When a robot's turning drum overruns, a block under it must strike a fixed pin, which bends and takes the energy. Taking the drum's flat underside and its axis as zero, the pin stands on a radius of 320 mm in a urethane sleeve 74 mm across, which reaches from 10 to 64 mm below the drum; contact is due when block and pin are 18.6 degrees apart, from either side, and the pin yields at about 55 kN. The drum has two M16 threads 310 mm out and 48 to each side of the block's radial middle line, and takes two 14 mm dowels 22 to each side; a 90 mm switch dog with an M10 stud hangs from the block at 320 mm and must end 140 below the drum, the room runs from 265 to 350 mm radius, and 120 blocks are needed a year.

The pin is meant to yield, so the block has to stay whole and in place. A plain S235 block, sawn and drilled, does that.

- **Length:** 320 x sin 18.6° less half the sleeve, 37 mm, puts each striking face 65 mm from the middle. The block is 130 long.
- **Height:** 50 mm overlaps the sleeve by 40 mm and brings the dog to its depth.
- **Width:** 60 mm, from 280 to 340 mm out, spans the pin's centre line and stays in the ring of room.
- **Fixing:** the blow lies 30 mm below the drum, so it tips the block with 55 x 30 = 1,650 N m. The far M16, 113 mm from the tipping edge, takes at most 15 kN of that. Two dowels carry the push; alone they would see 55,000 / 308 = 179 MPa, and the screws' friction helps them.

The dowel holes go right through, so they can be reamed into the drum with the block screwed tight.

CAD program (CadQuery, mm):

```python
"""Stop block. Hangs under the drum: z points down."""

import cadquery as cq

PITCH = {3: 0.5, 4: 0.7, 5: 0.8, 6: 1, 8: 1.25, 10: 1.5, 12: 1.75, 16: 2, 18: 1, 20: 2.5}
CLEAR = {3: 3.4, 4: 4.5, 5: 5.5, 6: 6.6, 8: 9, 10: 11, 12: 13.5, 16: 17.5, 20: 22}
DOWEL = 14

STOP_RADIUS = 320
STOP_X = (280, 340)
STOP_HALF = 65
STOP_HEIGHT = 50
STOP_HOLES, STOP_DOWELS = ([(sum(STOP_X) / 2, -y), (sum(STOP_X) / 2, y)] for y in (48, 22))


def tapped(body, places, d, depth):
    """A blind thread, drilled three pitches deeper."""
    body = body.pushPoints(places).hole(d, depth)
    return body.pushPoints(places).hole(round(d - PITCH[d], 2), depth + 3 * PITCH[d])


part = (
    cq.Workplane("XY", origin=(STOP_X[0], 0, 0))
    .box(STOP_X[1] - STOP_X[0], 2 * STOP_HALF, STOP_HEIGHT, centered=(False, True, False))
    .copyWorkplane(cq.Workplane("XY", origin=(0, 0, STOP_HEIGHT)))
    .pushPoints(STOP_HOLES)
    .hole(CLEAR[16])
    .pushPoints(STOP_DOWELS)
    .hole(DOWEL)
)
part = tapped(part, [(STOP_RADIUS, 0)], 10, 23)

result = part
```
